Four uprights carry the upper half of a delivery robot, with its goods compartment, above the deck that covers the running gear. Needed: 8,000 a year.

Datum: the upright's axis, at the deck's top face.
- The shelf above lies 265 mm over the deck. Both sheets have a 5.5 mm hole on the axis, for M5 screws that reach 9 mm into the upright.
- A bracing sheet lies flat against one side, 10 mm from the axis. It is held by M4 screws 115 and 245 mm above the deck, which must also fix its height. Their tips reach 9 mm in from that side.
- Cables are tied along the upright at places that will change.
- Load: 200 N along the axis, pushing or pulling.
- A computer's tray passes 22 mm from the axis.
- Fitters should not have to look for the right way up.

Strength doesn't settle this part: 200 N on about 180 mm² is little more than 1 MPa. What counts is how things are fastened to it.

A standard 20 × 20 mm aluminium profile with 6 mm slots puts its face 10 mm from the axis, where the bracing sheet lies. The slots take M4 nuts, and leave a hold for cable ties at any height. The profile's 4.2 mm core hole is the right size for an M5 thread, so the ends are only tapped, 13 mm deep.

A slot nut alone could slide. So 4.3 mm cross holes are drilled at the screws' heights; the tips enter them and fix the sheet. The holes are repeated as measured from the other end, at 20, 115, 150 and 245 mm, so either end may stand on the deck.

Sawing to 265 mm, tapping and drilling are all the work.

CAD program (CadQuery, mm):

```python
"""Lower post."""

import cadquery as cq

DECK_Z = 272
DECK_T = 3
DECK_TOP = DECK_Z + DECK_T
POST, POST_THREAD, DATUM_HOLE = 20, (5, 13), 4.3
SHELF_Z = 540
GUSSET_Z = 455
GUSSET_SCREW_PITCH = 130
SIDES = (1, -1)
GUSSET_SCREW_ZS = [GUSSET_Z - s * GUSSET_SCREW_PITCH / 2 for s in SIDES]


def post_profile(length):
    """20 x 20 profile with 6 mm slots."""
    half = POST / 2
    post = cq.Workplane("XY").rect(POST, POST).circle(2.1).extrude(length)
    post = post.edges("|Z and (>X or <X)").chamfer(0.8)
    slot = (
        cq.Workplane("XY")
        .polyline([(half, 3.1), (half - 1.8, 3.1), (half - 1.8, 5.5), (6.6, 5.5), (3.9, 2.8), (3.9, -2.8), (6.6, -5.5), (half - 1.8, -5.5), (half - 1.8, -3.1),
                   (half, -3.1)])
        .close()
        .extrude(length)
    )
    for i in range(4):
        post = post.cut(slot.rotate((0, 0, 0), (0, 0, 1), 90 * i))
    return post


def datums(z0, z1, heights):
    """Where a post is drilled across: at these heights, whichever end is up."""
    return [at for z in heights for at in (z - z0, z1 - z)]


z0 = DECK_TOP
z1 = SHELF_Z
heights = GUSSET_SCREW_ZS

length = z1 - z0
thread_d, thread_depth = POST_THREAD
threads = (
    cq.Workplane("XY")
    .pushPoints([(0, 0)])
    .circle(thread_d / 2)
    .extrude(thread_depth)
    .union(cq.Workplane("XY", origin=(0, 0, length)).circle(thread_d / 2).extrude(-thread_depth))
)
cross_holes = (
    cq.Workplane("YZ")
    .pushPoints([(0, z) for z in datums(z0, z1, heights)])
    .circle(DATUM_HOLE / 2)
    .extrude(POST / 2, both=True)
)

result = post_profile(length).cut(threads).cut(cross_holes)
```
